- Carries a motor's rotor and drives the customer's coupling at 2,900 rpm.
- Datum: the shoulder behind the coupling, x positive to the rear.
- Coupling: 28 j6, from x -60 to 0, with a key 8 x 7 x 50.
- Ball bearings: bore 35, x 15 to 32; bore 30, x 256 to 272. Each needs a shoulder on its rotor side, and the front one also a stop on its outer side.
- Rubber shaft seals: on 35, x 2 to 8; on 30, x 280 to 286.
- Rotor core: bore 38, x 80 to 220, without a key.
- Fan: on 25, x 290 to 316, with a key 8 x 7 x 20 and a stop behind it.
- Loads: 1,200 N across at x -30, 600 N towards the rear, 55 Nm at pull-out.
- 30,000 a year.

Everything mounts from one end or the other, so the diameters fall both ways from a 42 mm collar between x 32 and 80. The collar stops the front bearing on one side and the rotor core on the other. Steps to 30 and 25 stop the rear bearing and the fan.

The weakest loaded section is the 28 mm end at its keyway. Taking only the 24 mm round below the keyway, 55 Nm gives 20 MPa in shear and the side load 20 MPa in bending. Plain C45 is enough.

The core seat is 38.04 mm, so the core grips by shrinkage. The bearing seats are 0.01 mm oversize. Circlip grooves of 33 and 23.9 mm hold the front bearing and the fan.

It is turned from bar between centres, its keyways are milled, and the seats are ground on the same centres so that they run true. Reliefs 2 mm wide let the wheel run out at the shoulders of the bearings and the core.

CAD program (build123d, mm):

```python
"""Shaft, lying along Z: z is the brief's x, from the same shoulder."""

from math import radians, tan
from build123d import *

MIDDLE = 150
BEARING_DE, BEARING_NDE, DE_AT, NDE_AT = (35, 72, 17), (30, 62, 16), 15, 256
END_D, END_L = 28, 60
CENTRE_D, PILOT_D, PILOT_L = 4.25, 2, 4.5  # centre holes DIN 332 A
KEY_W = 8
KEY_H = 7
KEY_DEPTH = 4
KEYWAY_W = KEY_W - 0.03  # P9
COLLAR_D, CORE_SEAT_D, NECK_D, FAN_D, FAN_AT, FAN_HUB, TAIL = 42, 38, 36, 25, 290, 26, 322
KEYS = ((END_D, -32, 50), (FAN_D, FAN_AT + FAN_HUB / 2, 20))  # shaft, middle, length
DE_CLIP, FAN_CLIP = (33, 1.5, 3.9, 5.6), (23.9, 1.2, 3, 4.4)  # groove, thickness, width, lug
FAN_CLIP_AT, CLIP_PLAY, RELIEF_W = FAN_AT + FAN_HUB + 0.1, 0.1, 2
BEARING_FIT = 0.01
ROTOR_FIT = 0.04
CORE_L = 140
SHAFT_STEPS = [(END_D, 0), (BEARING_DE[0] + BEARING_FIT, DE_AT + BEARING_DE[2]), (COLLAR_D, MIDDLE - CORE_L / 2),
               (CORE_SEAT_D + ROTOR_FIT, MIDDLE + CORE_L / 2), (NECK_D, NDE_AT),
               (BEARING_NDE[0] + BEARING_FIT, FAN_AT), (FAN_D, TAIL)]  # diameter, up to
GROOVES = [(BEARING_DE[0] - 0.6, DE_AT + BEARING_DE[2] - RELIEF_W, RELIEF_W), (CORE_SEAT_D - 0.6, MIDDLE - CORE_L / 2, RELIEF_W),
           (BEARING_NDE[0] - 0.6, NDE_AT, RELIEF_W), (DE_CLIP[0], DE_AT - DE_CLIP[1] - CLIP_PLAY, DE_CLIP[1] + CLIP_PLAY),
           (FAN_CLIP[0], FAN_CLIP_AT, FAN_CLIP[1] + CLIP_PLAY)]  # reliefs and circlips: diameter, from, width
CUT = Mode.SUBTRACT


def outline(*corners):
    """A face through corners (u, v) or (u, v, radius)."""
    clockwise = sum(a[0] * b[1] - a[1] * b[0] for a, b in zip(corners, corners[1:] + corners[:1])) < 0
    with BuildSketch() as face:
        Polygon(*[c[:2] for c in (corners[::-1] if clockwise else corners)], align=None)
        for u, v, radius in (c for c in corners if len(c) == 3):
            fillet(face.vertices().sort_by_distance((u, v, 0))[0], radius)
    return face.sketch


def turned(*corners):
    """The outline (r, z) revolved about Z."""
    with BuildPart() as body:
        with BuildSketch(Plane.XZ):
            add(outline(*corners))
        revolve(axis=Axis.Z)
    return body.part


def ring(inner, outer, start, end):
    return turned((inner, start), (outer, start), (outer, end), (inner, end))


def shaft_outline():
    """(r, z) from the drive end to the tail, with a lead-in at each step."""
    corners, lead = [(END_D / 2 - 1, -END_L), (END_D / 2, 1 - END_L)], 0.5
    for (d, z), (following, _) in zip(SHAFT_STEPS, SHAFT_STEPS[1:]):
        a, b = d / 2, following / 2
        corners += [(a, z), (b - lead, z), (b, z + lead)] if b > a else [(a, z - lead), (a - lead, z), (b, z)]
    return corners + [(FAN_D / 2, TAIL - 1), (FAN_D / 2 - 1, TAIL)]


r = PILOT_D / 2
centre = [(CENTRE_D / 2, 0), (r, (CENTRE_D / 2 - r) / tan(radians(30))), (r, PILOT_L), (0, PILOT_L + 0.6 * r)]  # radius, depth
with BuildPart() as shaft:
    add(turned(*[(r, z - END_L) for r, z in centre[::-1]], *shaft_outline(), *[(r, TAIL - z) for r, z in centre]))
    add([ring(d / 2, COLLAR_D, z, z + width) for d, z, width in GROOVES], mode=CUT)
    for d, middle, length in KEYS:
        with BuildSketch(Plane.ZX.offset(d / 2 - KEY_DEPTH)):
            with Locations((middle, 0)):
                SlotOverall(length, KEYWAY_W)
        extrude(amount=KEY_H, mode=CUT)

result = shaft.part
```
